Behind a dark window near the top of a delivery robot, a depth camera watches the floor ahead. It needs a mount under the cabinet's roof.

Datum: the roof's underside and the window's inside face.
- Camera: 64 × 18 × 11 mm, 35 g, with two M3 threads in its back, 44 mm apart and 6 mm deep.
- It looks forward and 40 degrees down, through a window that spans 37 to 93 mm below the roof.
- No part of it may touch the window.
- The roof is 2 mm sheet with two 3.4 mm holes, 50 mm apart and 26.5 mm behind the window. Screws go in from above, where a hand can reach; nobody can hold a nut below.
- The aim must survive years of door sills.
- Quantity: 2,000 a year.

Only the angle is demanding, and a press brake can set it directly. So the mount is one strip of 1.5 mm galvanised sheet, 68 mm wide, with two bends and no adjustment to work loose.

Its foot lies under the roof. The middle part drops 35 mm, 8.5 mm behind the window, and the lower leaf then folds back so that its face looks 40 degrees down. The camera's centre lies 11 mm along that leaf. This puts the camera level with the window's upper part, with its nearest corner about 1.4 mm from the pane.

The foot has 4.2 mm holes for pressed-in M3 nuts, so the roof screws need no hand below. The camera is held through 3.4 mm holes by M3 × 6 screws, which go 4.5 mm into its threads. At 35 g the load is slight; the full width is there to keep the view from trembling.

The model, in CadQuery:

```python
"""Camera bracket. Hangs from the roof, and tips the depth camera so that it sees the floor from 0.3 m ahead.
Drawn in its place on the robot: +Y is forward, the roof's underside is at z = 895, and the window's inside face at y = 232.5."""

import math
import cadquery as cq

ROOF_Z = 895
CAMERA_Y, CAMERA_KNEE_Z, CAMERA_TILT, CAMERA_DROP, CAMERA_T = 224, 860, 40, 11, 1.5
CAMERA_FOOT = [(-25, 206), (25, 206)]
CAMERA_SCREW_X = 22
CLEAR = {3: 3.4, 4: 4.5, 5: 5.5, 6: 6.6, 8: 9}  # ISO 273, medium
CLINCH_HOLE = {3: 4.2, 4: 5.4}


def slope(degrees):
    return math.tan(math.radians(degrees))


def bend(y, z):
    """Selects the edge along X through (y, z)."""
    return cq.selectors.NearestToPointSelector((0, y, z))


CAMERA_SEAT = cq.Plane(origin=(0, CAMERA_Y, CAMERA_KNEE_Z), xDir=(-1, 0, 0), normal=(0, 1, -slope(CAMERA_TILT)))

tip = CAMERA_SEAT.toWorldCoords((0, -CAMERA_DROP - 8, 0))
inner_tip = CAMERA_SEAT.toWorldCoords((0, -CAMERA_DROP - 8, -CAMERA_T))
foot_end = CAMERA_FOOT[0][1] - 7

# Outer and inner corners of the two bends, as (y, z)
knee, heel = (CAMERA_Y, CAMERA_KNEE_Z), (CAMERA_Y, ROOF_Z)
inner_knee = (CAMERA_Y - CAMERA_T, CAMERA_KNEE_Z + CAMERA_T * slope(CAMERA_TILT / 2))
inner_heel = (CAMERA_Y - CAMERA_T, ROOF_Z - CAMERA_T)

# Bent sheet; the inside radius is one thickness
bracket = (
    cq.Workplane("YZ")
    .polyline([
        (tip.y, tip.z), knee, heel, (foot_end, ROOF_Z),
        (foot_end, ROOF_Z - CAMERA_T), inner_heel, inner_knee, (inner_tip.y, inner_tip.z),
    ])
    .close()
    .extrude(34, both=True)
    .edges(bend(*knee) + bend(*heel)).fillet(2 * CAMERA_T)
    .edges(bend(*inner_knee) + bend(*inner_heel)).fillet(CAMERA_T)
)

foot_holes = (
    cq.Workplane("XY", origin=(0, 0, ROOF_Z))
    .pushPoints(CAMERA_FOOT)
    .circle(CLINCH_HOLE[3] / 2)
    .extrude(3, both=True)
)
camera_holes = (
    cq.Workplane(CAMERA_SEAT)
    .pushPoints([(-CAMERA_SCREW_X, -CAMERA_DROP), (CAMERA_SCREW_X, -CAMERA_DROP)])
    .circle(CLEAR[3] / 2)
    .extrude(3, both=True)
)

result = bracket.cut(foot_holes).cut(camera_holes)
```
